- Steers and carries the nose wheel of a 650 g model cart.
- Datum: the kingpin's axis where it leaves the housing's flat underside. The axis leans back 15 degrees.
- An M4 kingpin comes down through a 0.8 mm washer and takes a locknut, 7 mm across flats, from below.
- Wheel: 58 mm across, tyre 21 mm wide, hub 22 mm wide on a 4 mm axle, with a 0.8 mm washer at each side. The axle is 5 mm ahead of the datum and 42 mm below it.
- Steering wire: 1.5 mm, with a Z-bend that passes 23.5 mm to the right of the axis, centred 15.75 mm below the datum. The bends have a 3 mm radius.
- Turns 26 degrees each way; the wire pushes with up to 9 N.
- Landing load 30 N, straight up.
- Quantity 150 a year.

I print the fork solid in PETG on its flat front face. The layers then run round the crown and down both legs, so a landing does not pull them apart.

The gap is 24 mm: hub, two washers and 0.4 mm of play. The legs are 4.5 mm thick. The crown is 8.2 mm deep and clears the tyre by 4 mm. Each leg takes 15 N at 14.25 mm from the kingpin, 214 N mm. Beside the nut's pocket this gives less than 4 MPa.

The hexagonal pocket holds the locknut while the kingpin is turned from above.

A 2 mm ear on the right leg takes the wire in a 1.6 mm hole, close enough to limit steering slack. Countersinks of 2.6 mm on both sides let this hole pass round the wire's bends during threading.

The part in CadQuery (millimetres):

```python
"""Fork."""

import cadquery as cq
from math import cos, radians, sin

M4_CLEAR = 4.3
WASHER_T = 0.8
PLAY = 0.4
NOSE_Z = 52
RAKE = 15
NOSE_FLOOR = 5
KINGPIN_X = 63
NUT_SEAT = 5
SERVO_LUG = 2.5
HORN_TOP = 15.5
WHEEL_D = 58
BOSS_W = 22
FORK_LEAD, FORK_T, FORK_R, CROWN_BACK, CROWN_H = 5, 4.5, 6.5, 7, 9
EAR_Y = 23.5
EAR_R = 3.5
EAR_T = 2
ROD_HOLE = 1.6
ROD_SINK = 2.6
ROD_STEP = 9
CLAMP_L = 6.5
AXLE_Z = WHEEL_D / 2
HUB_ROOM = BOSS_W + PLAY
FORK_GAP = HUB_ROOM + 2 * WASHER_T
FORK_DROP = (NOSE_Z + (KINGPIN_X + FORK_LEAD) * sin(radians(RAKE)) - AXLE_Z) / cos(radians(RAKE))
ROD_Z = NOSE_FLOOR + SERVO_LUG - HORN_TOP - CLAMP_L / 2
EAR_Z = ROD_Z - ROD_STEP / 2

front, half = FORK_LEAD + FORK_R, FORK_GAP / 2 + FORK_T
fork = (
    cq.Workplane("XZ")
    .moveTo(front, -CROWN_H / 2 - WASHER_T)
    .lineTo(CROWN_BACK, -WASHER_T)
    .lineTo(-CROWN_BACK, -WASHER_T)
    .lineTo(-CROWN_BACK, -CROWN_H)
    .lineTo(FORK_LEAD - FORK_R, -FORK_DROP)
    .threePointArc((FORK_LEAD, -FORK_DROP - FORK_R), (front, -FORK_DROP))
    .close()
    .moveTo(FORK_LEAD, -FORK_DROP)
    .circle(M4_CLEAR / 2)
    .extrude(half, both=True)
    .edges("|X and >Z")
    .fillet(3.5)
)
wheel_gap = (
    cq.Workplane("XY")
    .box(2 * front, FORK_GAP, 2 * FORK_DROP)
    .edges("|X")
    .fillet(3)
    .translate((0, 0, -CROWN_H - FORK_DROP))
)
fork = fork.cut(wheel_gap)

# steering ear
ear = (
    cq.Workplane("XY", origin=(0, 0, EAR_Z - EAR_T / 2))
    .polyline([(front, -half), (-EAR_R, -half), (-EAR_R, -EAR_Y), (2.5, -EAR_Y - 2.4)])
    .close()
    .extrude(EAR_T)
    .union(cq.Workplane("XY", origin=(0, -EAR_Y, EAR_Z - EAR_T / 2)).circle(EAR_R).extrude(EAR_T))
    .faces(">Z")
    .workplane(origin=(0, -EAR_Y, EAR_Z))
    .hole(ROD_HOLE)
    .edges("%CIRCLE")
    .edges(cq.selectors.RadiusNthSelector(0))
    .chamfer((ROD_SINK - ROD_HOLE) / 2)
)
fork = fork.union(ear)

fork = fork.cut(cq.Workplane("XY").circle(M4_CLEAR / 2).extrude(-CROWN_H))
# pocket for an M4 nut
nut = (
    cq.Workplane("XY", origin=(0, 0, -NUT_SEAT))
    .polygon(6, 7.3 / cos(radians(30)))
    .extrude(-CROWN_H)
)
result = fork.cut(nut)
```
